- Carries a rover's battery shelf ahead of and below its deck; one per rover, ten a year.
- Datum: the deck's front edge, on its underside, at the centre line.
- Deck: M4 inserts 7 mm either side of centre, 16 and 38 mm behind the datum.
- Shelf: an upright flat face 38 mm ahead of the datum, its lower edge 94.5 mm down. Two M3 screws on the centre line, 59.5 and 79.5 mm down.
- A battery strap passes behind the shelf, its near edge 13 mm to one side of centre.
- Load: a hand pressing down with 150 N, 16.7 mm ahead of the shelf's rear face.
- Outdoors, with mud and splashes.

One bracket has to reach 38 mm beyond the deck and then down to the shelf, so it is an angle with a gusset. It is milled from 25.4 mm flat bar, whose half width of 12.7 mm just clears the strap. Sawn as wedges, two come from each square of bar.

Both arms are 6 mm thick. The worst section is at the front pair of deck screws: 150 × 70.7 = 10,600 N mm over 16.4 mm of remaining width gives 108 MPa, under half of 6061-T6's yield. The gusset, 34 mm along each arm, stiffens the corner, and 5 mm radii ease its ends.

The top arm runs 84 mm back, 8 mm past the second pair of screws, and its tail bears on the deck. The screw holes are drilled in a jig. There is also a 12 mm eye in the gusset and a 6 mm hole in the upright.

The model, in CadQuery:

```python
"""Battery hanger. Its top front edge is the z axis; x runs to the rear and y upward."""

import cadquery as cq

BLEND_R = 5
M3_CLEAR = 3.4
M4_CLEAR = 4.5
HANGER_W = 25.4
HANGER_H = 94.5
HANGER_T = 6
HANGER_GUSSET = 34
HANGER_HOLE_DOWN, HANGER_HOLE_D, HANGER_EYE, HANGER_EYE_D = 42, 6, 15, 12
HANGER_L, HANGER_BOLTS = 84, [(x, y) for x in (-7, 7) for y in (54, 76)]
SHELF_BOLTS = (15, 35)  # above the shelf's underside
HANGER_DRILLS = [HANGER_H - z for z in SHELF_BOLTS]

t, g = HANGER_T, HANGER_T + HANGER_GUSSET
hanger = (
    cq.Workplane("XY")
    .polyline([(0, 0), (0, -HANGER_H), (t, -HANGER_H), (t, -g), (g, -t), (HANGER_L, -t), (HANGER_L, 0)])
    .close()
    .moveTo(HANGER_EYE, -HANGER_EYE)
    .circle(HANGER_EYE_D / 2)
    .extrude(HANGER_W / 2, both=True)
    .edges("|Z")
    .filter(lambda e: abs(e.Center().x - e.Center().y - t - g) < 0.01)
    .fillet(BLEND_R)
)
hanger = hanger.cut(
    cq.Workplane("XZ")
    .pushPoints([(back, across) for across, back in HANGER_BOLTS])
    .circle(M4_CLEAR / 2)
    .extrude(g)
)
for down, d in [(z, M3_CLEAR) for z in HANGER_DRILLS] + [(HANGER_HOLE_DOWN, HANGER_HOLE_D)]:
    hanger = hanger.cut(cq.Workplane("YZ").center(-down, 0).circle(d / 2).extrude(g))

result = hanger
```
